Below a steel deck, a hydrogen furnace's tube ends in a manifold with several gas joints. Enclose them, so that extraction catches any leak.

Measure from the tube's axis and the deck's underside. The manifold's mouth flange is 350 mm across and ends 126 mm down, where a 380 mm cap closes it from below. Air should be drawn in past that seal. Joints reach 267 mm to the side, the manifold 205 mm to the rear.

In front, 330 mm away, a bulkhead holds the suction duct, 57 mm wide and 88 mm down. A frame rail under the deck, 51 mm deep, reaches from there to 284 mm from the axis. Leads climb the bulkhead 200 to 250 mm to the left.

Stay within 275 mm to each side. Directly under the deck you may use 300 mm, but no further back than 60 mm behind the axis. The enclosure must come off downward for service. 150 a year.

The hood only has to guide air, so it is one piece of 1.52 mm 304, laser cut, folded and passivated. Stainless needs no paint beside the hot mouth.

It is a tray, 540 mm wide and 117.5 mm high, with a floor and three walls; the bulkhead closes the front. The side walls clear the widest joint by 1.5 mm.

The floor has a 372 mm hole, which leaves 11 mm round the mouth flange. Its underside is 121.5 mm below the deck, so the shut cap lies 4.5 mm beneath it. Part of the air enters through that gap, sweeps the rim of the seal and takes leaked hydrogen with it to the duct.

Except at the feet, the walls end 4 mm below the deck, which leaves a slot about 1 m long in all. Hydrogen gathers just there, so the extraction must draw air in through this slot too. That is still to be tried with smoke along its whole length, before hydrogen is let in.

The side walls are notched round the frame rail, and the floor has a notch of 50 x 20 mm for the leads.

Two folded feet, 24 mm wide and 270 mm long, take four M5 screws from below. They end 55 mm behind the axis, inside the free space. The hood weighs about 4.6 kg, or 11 N a screw.

The model, in build123d:

```python
"""Scavenger hood."""

from typing import NamedTuple
from build123d import *

UP = (0, 0, 1)
DOWN = (0, 0, -1)
RIGHT = (1, 0, 0)
CUT = Mode.SUBTRACT
CLEAR = {2.5: 2.9, 3: 3.4, 4: 4.5, 4.8: 5.5, 5: 5.5, 6: 6.6, 8: 9}  # clearance drills
SINK = {2.5: 5.5, 3: 6.5, 4: 8, 5: 10, 6: 11, 8: 14}  # counterbores


class Room(NamedTuple):
    """The box that a piece or a feature fills. A piece's origin is the low corner of its room."""
    x0: float
    x1: float
    y0: float
    y1: float
    z0: float
    z1: float

    @property
    def at(self):
        return Pos(self.x0, self.y0, self.z0)

    @property
    def size(self):
        return (self.x1 - self.x0, self.y1 - self.y0, self.z1 - self.z0)

    @property
    def mid(self):
        return Vector(self.x0 + self.x1, self.y0 + self.y1, self.z0 + self.z1) / 2

    def grown(self, x=0, y=0, z=0):
        return Room(self.x0 - x, self.x1 + x, self.y0 - y, self.y1 + y, self.z0 - z, self.z1 + z)

    def but(self, **faces):
        return self._replace(**faces)


class Screws(NamedTuple):
    """A pattern of like screws: where their heads sit, and the grip that they pass before the thread."""
    standard: str
    m: float
    length: float
    grip: float
    places: list

    @property
    def name(self):
        return f"{self.standard} {'' if self.standard == 'TAPPING' else 'M'}{self.m}x{self.length}"

    @property
    def piece(self):
        return self.name.replace(self.standard, {CAP: "Cap screw", BUTTON: "Button screw", PAN: "Pan screw", TAPPING: "Tapping screw"}[self.standard])

    def repeated(self, frames):
        return self._replace(places=on(frames, *self.places))

    def within(self, room):
        return self._replace(places=[place for place in self.places if room.x0 < place.position.X < room.x1])


CAP, BUTTON, PAN, TAPPING = "ISO4762", "ISO7380", "ISO7045", "TAPPING"


def facing(way, x, y, z):
    """A place whose z axis points that way; on a wall its y axis points up."""
    return Location(Plane((x, y, z), x_dir=RIGHT if way[2] else (-way[1], way[0], 0), z_dir=way))


def screws(standard, m, length, grip, way, xs, ys, zs):
    """Screws at every crossing of these coordinates."""
    xs, ys, zs = (v if isinstance(v, (list, tuple)) else [v] for v in (xs, ys, zs))
    return Screws(standard, m, length, grip, [facing(way, x, y, z) for x in xs for y in ys for z in zs])


def on(frames, *places):
    """These places in each of the frames."""
    return [frame * place for frame in frames for place in places]


def pair(middle, apart):
    return (middle - apart / 2, middle + apart / 2)


SKIN = 1.52
DEPTH = 600  # of the cabinet in front of the bulkhead; y is measured from its face
BASE_Z = 60
TOP_Z = 2475
TUBE, TUBE_WALL, MAIN_W, BAY = 50.8, 3, 900, 650
INNER_X, PORT_Y = MAIN_W / 2 - TUBE, DEPTH + 3 * BAY + TUBE
MAIN_ROOF = Room(*pair(0, MAIN_W), DEPTH, PORT_Y, TOP_Z - SKIN, TOP_Z)
FLOOR_Z, DECK_Z, EAVE_Z = BASE_Z + TUBE, 1416, MAIN_ROOF.z0 - TUBE
LEVELS = (BASE_Z, DECK_Z - TUBE, EAVE_Z)  # undersides of the rails
CROSS_RAIL = Room(-INNER_X, INNER_X, DEPTH, DEPTH + TUBE, 0, TUBE)
LOWER_BULKHEAD = CROSS_RAIL.but(y0=DEPTH + TUBE_WALL, y1=DEPTH + TUBE_WALL + SKIN, z0=FLOOR_Z, z1=LEVELS[1])
FURNACE_Y = 935
FURNACE = Pos(0, FURNACE_Y)
MOUTH_D = 350
HOOD, HOOD_MOUTH = Room(-270, 270, LOWER_BULKHEAD.y1 + 1, FURNACE_Y + 215, DECK_Z - 121.5, DECK_Z - 4), MOUTH_D + 22
LIP, HOOD_LIP_Y = 24, (720, 990)  # folded feet take the hood's screws
HOOD_NOTCH = HOOD.but(x0=-250, x1=-200, y0=DEPTH, y1=HOOD.y0 + 20)  # for the leads
HOOD_SCREWS = screws(BUTTON, 5, 8, SKIN, DOWN, pair(0, HOOD.size[0] + LIP), (HOOD_LIP_Y[0] + 15, HOOD_LIP_Y[1] - 15), DECK_Z - SKIN)


def datum(room):
    """Features are placed by the layout's sizes, while the piece keeps its origin at its own corner."""
    return Locations(room.at.inverse())


def section_plane(axis, at):
    """The sketch plane across an axis; its own axes are the next two (x: y, z; y: z, x; z: x, y)."""
    return {"x": Plane.YZ, "y": Plane.ZX, "z": Plane.XY}[axis].offset(at)


def block(room, mode=Mode.ADD, r=0, axis="z"):
    """A block or a pocket, with the edges along the axis rounded by r."""
    k = "xyz".index(axis)
    u, v, mid = (k + 1) % 3, (k + 2) % 3, tuple(room.mid)
    with BuildPart(mode=Mode.PRIVATE) as feature:
        with BuildSketch(section_plane(axis, room[2 * k])), Locations((mid[u], mid[v])):
            RectangleRounded(room.size[u], room.size[v], r) if r else Rectangle(room.size[u], room.size[v])
        extrude(amount=room.size[k])
    add(feature.part, mode=mode)


def outline(points):
    """A face through the corners (u, v) or (u, v, radius)."""
    with BuildSketch(mode=Mode.PRIVATE) as sketch:
        with BuildLine():
            Polyline([p[:2] for p in points], close=True)
        make_face()
        for u, v, r in (p for p in points if len(p) == 3):
            fillet(sketch.vertices().sort_by_distance((u, v, 0))[0], r)
    return sketch.sketch


def barrel(d, z0, z1, *places, mode=Mode.ADD):
    """A cylinder along the z axis of each place."""
    with Locations(*[place * Pos(Z=(z0 + z1) / 2) for place in places or [Pos()]]):
        Cylinder(d / 2, abs(z1 - z0), mode=mode)


def bore(d, z0, z1, *places):
    barrel(d, z0, z1, *places, mode=CUT)


def clearance(*patterns, sunk=0):
    """Clearance holes for screws, counterbored if their heads are sunk so deep."""
    for s in patterns:
        bore(CLEAR[s.m], -s.grip, 0, *s.places)
        if sunk:
            bore(SINK[s.m], 0, sunk, *s.places)


def bent(points, t, axis, start, end):
    """Sheet bent along this middle line, with an inside radius of one thickness."""
    plane = section_plane(axis, start)
    path = [Vector(*p) for p in points]
    ways = [(b - a).normalized() for a, b in zip(path, path[1:])]
    sides = {1: [], -1: []}
    for point, before, after in zip(path, [ways[0], *ways], [*ways, ways[-1]]):
        mitre = Vector(UP).cross(before + after) * (t / 2 / (1 + before.dot(after)))
        turn = before.cross(after).Z
        for side, corners in sides.items():
            corner = point + mitre * side
            corners.append((corner.X, corner.Y, t if turn * side > 0 else 2 * t) if abs(turn) > 1e-6 else (corner.X, corner.Y))
    add(extrude(plane * outline(sides[1] + sides[-1][::-1]), end - start, dir=plane.z_dir, mode=Mode.PRIVATE))


def tray(room, t, face, flanges, short=0):
    """A sheet on one side of the room ("y0"), with flanges folded along other sides ("x0 x1") that stop short of its ends."""
    def inward(side, by):
        return getattr(room, side) + (by if side[1] == "0" else -by)

    rim = face[0] + "10"[int(face[1])]
    flat = room.but(**{side: inward(side, 2 * t) for side in flanges.split()}, **{rim: inward(face, t)})
    block(flat)
    for side in flanges.split():
        axis = next(a for a in "xyz" if a not in face + side)
        line = [(inward(side, 3 * t), inward(face, t / 2)), (inward(side, t / 2), inward(face, t / 2)), (inward(side, t / 2), getattr(room, rim))]
        line = line if axis + side[0] in "xyzx" else [p[::-1] for p in line]
        bent(line, t, axis, getattr(flat, axis + "0") + short, getattr(flat, axis + "1") - short)


with BuildPart() as hood, datum(HOOD):
    tray(HOOD, SKIN, "z0", "x0 x1 y1")
    for side in (-1, 1):
        wall, top = side * (HOOD.x1 - SKIN / 2), DECK_Z - SKIN / 2
        bent([(HOOD.z1 - 1, wall), (top, wall), (top, side * (HOOD.x1 + LIP))], SKIN, "y", *HOOD_LIP_Y)
    bore(HOOD_MOUTH, HOOD.z0, HOOD.z1, FURNACE)
    block(HOOD.but(y1=CROSS_RAIL.y1 + 1, z0=LEVELS[1] - 1), CUT)  # round the cross rail
    block(HOOD_NOTCH, CUT, 4)
    clearance(HOOD_SCREWS)

result = hood.part
```
